Design the cover that closes the underside of a drone's motor mount and carries a spray bar. Origin: below the rotor's axis, x outward along the arm.

- The mount is an open box, 64 mm wide, from x = -92 to 52, with 5 mm corner radii at the outer end.
- It has M3 threads at x = -84 and 47.5, y = ±27.7.
- The bar's round flange, 42 mm across and 3 mm thick, is centred on the origin. Its four M3 screws come from below on a 23 mm square.
- A 30 N sideways knock at a nozzle, 288 mm lower, must do no harm.
- Plugs and leads sit above x = -80 to -55. Rain and wash water that gets in must get out.
- Some mounts carry no bar; one cover should serve all. 1,600 a year.

A flat plate does the whole job, so it is laser-cut from 2.5 mm 6061-T6 and anodised. Its outline follows the mount's, and four 3.4 mm holes match the M3 threads.

The bar's screws come from below and nobody can hold a nut inside the closed box. Four 4.2 mm holes on the 23 mm square therefore take pressed-in M3 nuts on the upper face. The knock gives 30 N x 0.288 m = 8.6 N m. Over 23 mm that is about 380 N on a pair of screws, 190 N each, which pulls each nut against the sheet.

Four slots, 24 x 4 mm, lie across the plate under the plugs. They are at the box's lowest face, so water drains there, and 5 mm of metal stays between them. Mounts without a bar use the same plate with its nut holes empty.

The model, in CadQuery:

```python
"""Mount cover."""

import cadquery as cq

PLATE = 2.5
M3_CLEAR = 3.4
CLINCH_HOLE = {3: 4.2, 4: 5.4}
MOUNT_FROM = -92
MOUNT_TO = 52
MOUNT_W = 64
MOUNT_R = 5
COVER_SCREWS = [(x, y) for x in (MOUNT_FROM + 8, MOUNT_TO - 4.5) for y in (-27.7, 27.7)]
COVER_VENTS, VENT_L, VENT_W = [(x, 0) for x in (-76, -67, -58, -49)], 24, 4
FLANGE_SCREWS = [(x, y) for x in (-11.5, 11.5) for y in (-11.5, 11.5)]


def mount_plate(start=MOUNT_FROM):
    return (
        cq.Workplane("XY")
        .center((start + MOUNT_TO) / 2, 0)
        .rect(MOUNT_TO - start, MOUNT_W)
        .extrude(PLATE)
        .edges("|Z and >X")
        .fillet(MOUNT_R)
    )


screw_holes = cq.Workplane("XY").pushPoints(COVER_SCREWS).circle(M3_CLEAR / 2).extrude(PLATE)
flange_holes = cq.Workplane("XY").pushPoints(FLANGE_SCREWS).circle(CLINCH_HOLE[3] / 2).extrude(PLATE)
vents = cq.Workplane("XY").pushPoints(COVER_VENTS).slot2D(VENT_L, VENT_W, 90).extrude(PLATE)

result = mount_plate().cut(screw_holes).cut(flange_holes).cut(vents)
```
